In a small hand-moved arm that steers a robot, this link holds two servo gearmotors at right angles. From the elbow axis's centre, the first lies along that axis, and the neighbouring link's face is 30 mm to one side; the second points down the forearm, and its neighbour's face is 65 mm below. Both are 22 mm in diameter, 50 and 41 mm long, with a 24.4 mm flange, 4.5 mm thick, that starts 3.2 mm behind the neighbour's face and has three radial M2.5 threads. A flat cable with 4.5 x 1.6 mm plugs must run from the back of one to the back of the other. From each back another runs along the case to the mouth, and coils in those 3.2 mm on its way to the neighbouring link. Peak torques are 1.5 and 0.9 N·m. A person's hands are near, and each servo must come out alone; 100 a year.

Two pockets at right angles with a cable way between them would take many set-ups to mill. Powder printing in black PA12 makes them in one piece, and torques of 1.5 N·m are small for it.

A barrel 29 mm across surrounds the elbow's servo, and a 28 mm tube the lower one. Round the flanges the walls are 2.15 and 1.65 mm. Lobes beside the round pockets leave a lane for the flat cable along each case.

Each servo slides in from its open mouth, and three countersunk screws through the wall hold its flange. The elbow's servo comes out the same way without disturbing the other. The lower one comes out alone too, once its cable is unplugged at the hatch. Its own back is out of reach, so the cable must follow it out, and the plug, 1.6 mm thick, would jam beside the elbow's servo, where the lobe alone leaves 1.2 mm. From the hatch to the duct that lane is therefore deeper, 5 mm wide and down to 12.9 mm from the elbow axis; this gives the plug 1.9 mm and leaves 1.4 mm of wall. The barrel's far end has a shallow seat for a hatch, 1.5 mm deep, that gives access to the plugs.

A 10 mm duct joins the barrel's pocket to the back of the lower servo, wide enough for the plugs. Outside, the tube flares into the barrel, which avoids a sharp inner corner at the joint and is smooth to the hand, but for a 0.5 mm step where the flare meets the tube.

The model, in CadQuery:

```python
"""Leader elbow."""

import cadquery as cq

LEADER_TUBE = 28
LEADER_BARREL_D = 29
LEADER_CRANK = 30
LEADER_SEAM = 0.6
LEADER_BLEND = [(4, 19.5), (11, 18.5), (15, 15.5), (19, 14), (24, 13.5)]
LEADER_FORE_TWIST = 65
SERVOS = {"Shoulder servo": (56, 110, 2.5, 3.5, 180), "Arm servo": (50, 95, 1.2, 1.5, 240), "Servo": (41, 85, 0.6, 0.9, 360)}
SERVO_D = 22
SERVO_FLANGE = (24.4, 4.5)
SEAT_ANGLES = (30, 150, 270)
LOOP_ROOM = 3.2
PLUG_ROOM = 2
BARREL_CAP_D = 26
LEADER_CAP_T = 1.5

CLEAR = {2: 2.4, 2.5: 2.9, 3: 3.4, 4: 4.5, 5: 5.5, 6: 6.6, 8: 9, 10: 11}

CASE_4 = cq.Plane(origin=(LEADER_CRANK, 0, 0), xDir=(0, -1, 0), normal=(1, 0, 0))
CASE_5 = cq.Plane(origin=(0, 0, -LEADER_FORE_TWIST), xDir=(0, -1, 0), normal=(0, 0, -1))
SERVO_FRONT, POCKET_R, POCKET_W = -LOOP_ROOM - SERVO_FLANGE[1], SERVO_FLANGE[0] / 2, 13


def servo_back(kind):
    return SERVO_FRONT - SERVOS[kind][0]


def seat_screw(inside, d=CLEAR[2.5], sink=5.6):
    """A countersunk hole through a servo's seat, along x, with room for the screw outside it."""
    r = LEADER_TUBE / 2
    return (
        cq.Workplane("XZ", origin=(0, 0, SERVO_FRONT + SERVO_FLANGE[1] / 2))
        .polyline([
            (inside, 0), (r + 10, 0), (r + 10, sink / 2), (r, sink / 2),
            (r - (sink - d) / 2, d / 2), (inside, d / 2),
        ])
        .close()
        .revolve(360, (0, 0, 0), (1, 0, 0))
    )


def servo_pocket(kind, stem=False, play=0.3):
    """The mouth takes the flange, and in front of it the harness's spiral. Lobes beside the case take the ribbon: to the mouth, and in a barrel to its stem."""
    outline = cq.Sketch().circle(SERVO_D / 2 + 0.15).slot(2 * POCKET_R - POCKET_W, POCKET_W)
    if stem:
        outline = outline.push([(0, POCKET_R - POCKET_W / 2)]).circle(POCKET_W / 2).reset()
    pocket = (
        cq.Workplane("XY", origin=(0, 0, SERVO_FRONT))
        .placeSketch(outline.clean())
        .extrude(-SERVOS[kind][0] - PLUG_ROOM)
    )
    r = (SERVO_FLANGE[0] + play) / 2
    mouth = (
        cq.Workplane("XZ")
        .polyline([(0, 0), (r + 0.3, 0), (r + 0.3, -LEADER_SEAM), (r, -LEADER_SEAM - 0.3), (r, SERVO_FRONT), (0, SERVO_FRONT)])
        .close()
        .revolve(360, (0, 0, 0), (0, 1, 0))
    )
    pocket = pocket.union(mouth)
    screw = seat_screw(r - 0.2)
    for angle in SEAT_ANGLES:
        pocket = pocket.union(screw.rotate((0, 0, 0), (0, 0, 1), angle))
    return pocket


def barrel_end(kind):
    return servo_back(kind) - PLUG_ROOM - LEADER_CAP_T


def barrel_pocket(kind):
    cap = cq.Workplane("XY", origin=(0, 0, barrel_end(kind))).circle((BARREL_CAP_D + 0.4) / 2).extrude(LEADER_CAP_T)
    return servo_pocket(kind, stem=True).union(cap)


def blend():
    """A stem's root, which flares along x into the barrel above it."""
    r = LEADER_BLEND[-1][1]
    return cq.Solid.makeLoft([
        cq.Wire.makeEllipse(half, r, cq.Vector(0, 0, -z), cq.Vector(0, 0, 1), cq.Vector(1, 0, 0))
        for z, half in LEADER_BLEND
    ])


ELBOW_DUCT = (-8.5, 10)  # from the barrel's pocket to the twist servo's back: where it lies, its diameter
PLUG_LANE = (5, 12.9)  # lets the twist servo's plug pass from the hatch to the duct: its width, and its floor from the elbow axis

root = LEADER_BLEND[-1][0] - 1
end = barrel_end("Arm servo")

# Round the arm servo, from its seam to its cap
barrel = (
    cq.Workplane(CASE_4)
    .workplane(offset=end)
    .circle(LEADER_BARREL_D / 2)
    .extrude(-LEADER_SEAM - end)
    .faces("<X")
    .chamfer(0.4)
)
tube = (
    cq.Workplane("XY", origin=(0, 0, -root))
    .circle(LEADER_TUBE / 2)
    .extrude(-(LEADER_FORE_TWIST - LEADER_SEAM - root))
)

# A fine groove round the tube
seam = (
    cq.Workplane("XY", origin=(0, 0, -root - 4 - LEADER_SEAM / 2))
    .circle((LEADER_TUBE + 1) / 2)
    .circle((LEADER_TUBE - LEADER_SEAM) / 2)
    .extrude(LEADER_SEAM)
)

duct = cq.Workplane("XY", origin=(ELBOW_DUCT[0], 0, 0)).circle(ELBOW_DUCT[1] / 2).extrude(-15)
(wide, deep), hatch = PLUG_LANE, LEADER_CRANK + end
lane = (
    cq.Workplane("XY", origin=(hatch, -wide / 2, -deep))
    .box(ELBOW_DUCT[0] - hatch, wide, deep, centered=False)
)

link = (
    barrel
    .union(cq.Workplane(obj=blend()))
    .union(tube)
    .cut(seam)
    .cut(barrel_pocket("Arm servo").val().moved(cq.Location(CASE_4)))
    .cut(servo_pocket("Servo").val().moved(cq.Location(CASE_5)))
    .cut(duct)
    .cut(lane)
)

result = link
```
